A gripper's air cylinder, bore Ø78, needs its rear end closed and its piston stopped there. Measured from the robot's plate, the cylinder's Ø100 end face lies at 5 mm and an air slot opens into the bore at 9.1 mm. The piston lands at 5 mm with a Ø56 boss inside a Ø70 skirt, and its Ø14 screw head reaches down to 2.3 mm. The cylinder has three M5 threads at radius 43.5, at 60°, 180° and 300°. Three M6 bolts (90°, 210°, 330°) and two 5 mm dowels (0°, 120°) pass on Ø90, and M5 air ports lie at radius 44, at 75° and 105°. Sensors of Ø8 pass at radius 49.5, at 30°, 150° and 270°; two 4 mm switches enter at radius 42.5, 2.5 either side of 228°. Air reaches 8 bar; make 500 a year.

At 8 bar the air pushes on the Ø78 end with 0.8 × 4,778 = 3,820 N. The robot's plate backs the disc and the M6 bolts clamp it to the cylinder, so 5 mm of 7075-T6 is enough. It is turned in two chuckings, then drilled and notched.

- A Ø77.9 spigot centres it in the bore. It ends at 8.7 mm, just short of the air slot.
- The spigot's groove, Ø75.6, squeezes a 1.5 mm O-ring by 20%.
- The spigot is hollow, Ø72, so the piston's skirt enters it with 1 mm to spare all round.
- A Ø15 recess down to 2 mm clears the piston screw's head by 0.3 mm.
- The M5 holes are countersunk, because nothing may stand above the mounting face.
- Open notches in the rim let the sensors and switches pass.

The model, in OpenSCAD:

```openscad
// Flange.

$fn = 96;

JAW_ANGLES = [270, 150, 30];
BOLT_ANGLES = [90, 210, 330];
EDGE = 0.3;
CYLINDER_D = 100;
FLANGE_T = 5;
BOLT_R = 45;
BOLT_D = 6.6;
NOTCH_ANGLE = 228;
NOTCH_W = 8;
NOTCH_R = 43.8;
C_SLOT_D = 4.1;
C_SLOT_R = 42.5;
C_SLOT_Y = 2.5;
DOWEL_ANGLES = [0, 120];
OPEN_ANGLE = 75;
CLOSE_ANGLE = 105;
HOSELESS_R = 44;
PLUG_M = 5;
SPIGOT_D = 77.9;
SPIGOT_H = 3.7;
SPIGOT_BORE = 72;
SPIGOT_GROOVE_D = 75.6;
SPIGOT_GROOVE_W = 2;
SPIGOT_SEAL_Z = 6.9;
SUMP_D = 15;  // room for the piston screw's head
SUMP_Z = 2;
FLANGE_SCREW_ANGLES = [60, 180, 300];
FLANGE_SCREW_R = 43.5;
FLANGE_HOLE_D = 5.5;
FLANGE_SINK_D = 11.4;
DOWEL_CLEAR_D = 5.2;
SENSOR_GROOVE_R = 49;
SENSOR_GROOVE_D = 9.5;
eps = 0.01;

rim = CYLINDER_D / 2;
spigot = SPIGOT_D / 2;
top = FLANGE_T + SPIGOT_H;

// The children r out along the ray at each angle, and y to the left of the ray.
module polar(r, angles, y = 0) {
    for (a = angles)
        rotate(a) translate([r, y]) children();
}

// A hole up from the face at z = 0, with a 45 degree lead-in.
module bore(d, depth, lead) {
    translate([0, 0, -eps]) {
        cylinder(d = d, h = depth + 2 * eps);
        cylinder(r1 = d / 2 + lead + eps, r2 = d / 2, h = lead + eps);
    }
}

// The corners of a seal's groove in a diameter, from below.
function groove(d, out, middle, width) = [
    [out / 2, middle - width / 2],
    [d / 2, middle - width / 2],
    [d / 2, middle + width / 2],
    [out / 2, middle + width / 2]
];

module body() {
    rotate_extrude($fn = 360)
        polygon(concat(
            [[0, 0], [rim - EDGE, 0], [rim, EDGE], [rim, FLANGE_T - EDGE],
             [rim - EDGE, FLANGE_T], [spigot, FLANGE_T]],
            groove(SPIGOT_GROOVE_D, SPIGOT_D, SPIGOT_SEAL_Z, SPIGOT_GROOVE_W),
            [[spigot, top - EDGE], [spigot - EDGE, top],
             [SPIGOT_BORE / 2, top], [SPIGOT_BORE / 2, FLANGE_T],
             [SUMP_D / 2, FLANGE_T], [SUMP_D / 2, SUMP_Z], [0, SUMP_Z]]
        ));
}

module openings() {
    polar(BOLT_R, BOLT_ANGLES) circle(d = BOLT_D);
    polar(SENSOR_GROOVE_R, JAW_ANGLES) circle(d = SENSOR_GROOVE_D);
    polar(NOTCH_R, [NOTCH_ANGLE])
        translate([0, -NOTCH_W / 2]) square([rim - NOTCH_R + 1, NOTCH_W]);
    for (side = [-1, 1])
        polar(C_SLOT_R, [NOTCH_ANGLE], side * C_SLOT_Y) circle(d = C_SLOT_D);
    polar(BOLT_R, DOWEL_ANGLES) circle(d = DOWEL_CLEAR_D);
    polar(HOSELESS_R, [OPEN_ANGLE, CLOSE_ANGLE]) circle(d = PLUG_M);  // hoseless ports, M5
}

difference() {
    body();
    translate([0, 0, -eps])
        linear_extrude(FLANGE_T + 2 * eps) openings();
    polar(FLANGE_SCREW_R, FLANGE_SCREW_ANGLES)
        bore(FLANGE_HOLE_D, FLANGE_T, (FLANGE_SINK_D - FLANGE_HOLE_D) / 2);
}
```
